Three low-voltage coils stand in a row in a transformer's oil, and their inner ends must be joined and led up to the neutral bushing. Take x from the middle coil's axis, y rearward from the core's centreline and z up from the coils' feet. The coil ends are flat copper tails, 60 mm wide, at x = -440, 0 and 440, with undersides at z = -25, flat from y = 155 to 174. The bushing's stem has a flat facing forward at y = 200, with an M16 bolt at x = 260, z = 792. The high-voltage coils reach a radius of 210 mm about y = 13. A steel clamp below reaches y = 177 and z = -40. Each coil carries 1804 A. Forty a year.

Joining three coils and a bushing in separate bars would put extra joints under oil, where nobody can retighten them. This is one piece, laser cut from 10 mm copper plate, with three tabs folded.

A level strip 60 mm high runs behind the clamp at y = 190 to 200, below the coils. The tabs turn forward under the coils' tails and meet their flat part over 19 mm, to be welded. They pass 5 mm over the clamp.

The riser, also 60 mm wide, stands at x = 260, directly in front of the stem's flat, so it needs no bend. It ends 40 mm above its 17.5 mm bolt hole. Its nearest corner is 22 mm from a high-voltage coil, a gap that the impulse test must prove.

The section is 600 mm²: 1804 / 600 = 3.0 A/mm², which the oil can cool.

The part in CadQuery (millimetres):

```python
"""Star bar. Joins the three start bars, and rises between two coils to the neutral's stem."""

import cadquery as cq

TANK_FLOOR = 190
BELT_H = 105
FIN_H = 950
RIM_Z = TANK_FLOOR + 2 * BELT_H + FIN_H
RIM_T = 12
GASKET_T = 5
LID_Z = RIM_Z + RIM_T + GASKET_T
CORE_STEPS = [(240, 41), (215, 67), (180, 89), (135, 107), (80, 120)]  # strip width, half the stack
YOKE_H = CORE_STEPS[0][0]
LIMB_PITCH, WINDOW_H, CORE_FOOT, END_RING = 440, 580, 20, 40
LIMB_X = [-LIMB_PITCH, 0, LIMB_PITCH]
WINDOW_Z = TANK_FLOOR + CORE_FOOT + YOKE_H
COIL_H = WINDOW_H - 2 * END_RING
COIL_TOP = WINDOW_Z + END_RING + COIL_H
LV_PITCH = 130
LV_BUSHING_Y = 216
NEUTRAL_X = 2 * LV_PITCH
LEAD_W = 60
LEAD_T = 10
STAR_Z = -100
STEM_FLATS = 32
STEM_LAP = 80
STEM_BOLT_Z = LID_Z - 85
STAR_LAP = (150, 174)
STAR_LAP_Z = -20
BEND_R = 15  # inside radius


def lead_y(side):
    """The middle of a lead that lies on the rear (1) or front (-1) flat of a bushing's stem."""
    return LV_BUSHING_Y + side * (STEM_FLATS + LEAD_T) / 2


bolt = STEM_BOLT_Z - COIL_TOP + COIL_H
y = lead_y(-1)
front, rear = y - LEAD_T / 2, y + LEAD_T / 2
lap_top = STAR_LAP_Z - LEAD_T / 2
lap_bottom = lap_top - LEAD_T
outer_r = BEND_R + LEAD_T

# bar across the three limbs
result = cq.Workplane("XY", origin=(0, y, STAR_Z)).box(2 * LIMB_PITCH + LEAD_W, LEAD_T, LEAD_W)

# bent tabs to the start bars
tab = (
    cq.Workplane("YZ")
    .moveTo(front, STAR_Z)
    .lineTo(front, lap_bottom - BEND_R)
    .tangentArcPoint((-BEND_R, BEND_R))
    .lineTo(STAR_LAP[0], lap_bottom)
    .lineTo(STAR_LAP[0], lap_top)
    .lineTo(rear - outer_r, lap_top)
    .tangentArcPoint((outer_r, -outer_r))
    .lineTo(rear, STAR_Z)
    .close()
    .extrude(LEAD_W / 2, both=True)
)
for x in LIMB_X:
    result = result.union(tab.translate((x, 0, 0)))

# riser to the neutral's stem, with its bolt hole
riser = cq.Workplane("XY", origin=(NEUTRAL_X, y, STAR_Z)).box(
    LEAD_W, LEAD_T, bolt + STEM_LAP / 2 - STAR_Z, centered=(True, True, False)
)
bolt_hole = cq.Workplane("XZ", origin=(NEUTRAL_X, y, bolt)).circle(17.5 / 2).extrude(LEAD_T, both=True)
result = result.union(riser).cut(bolt_hole)
```
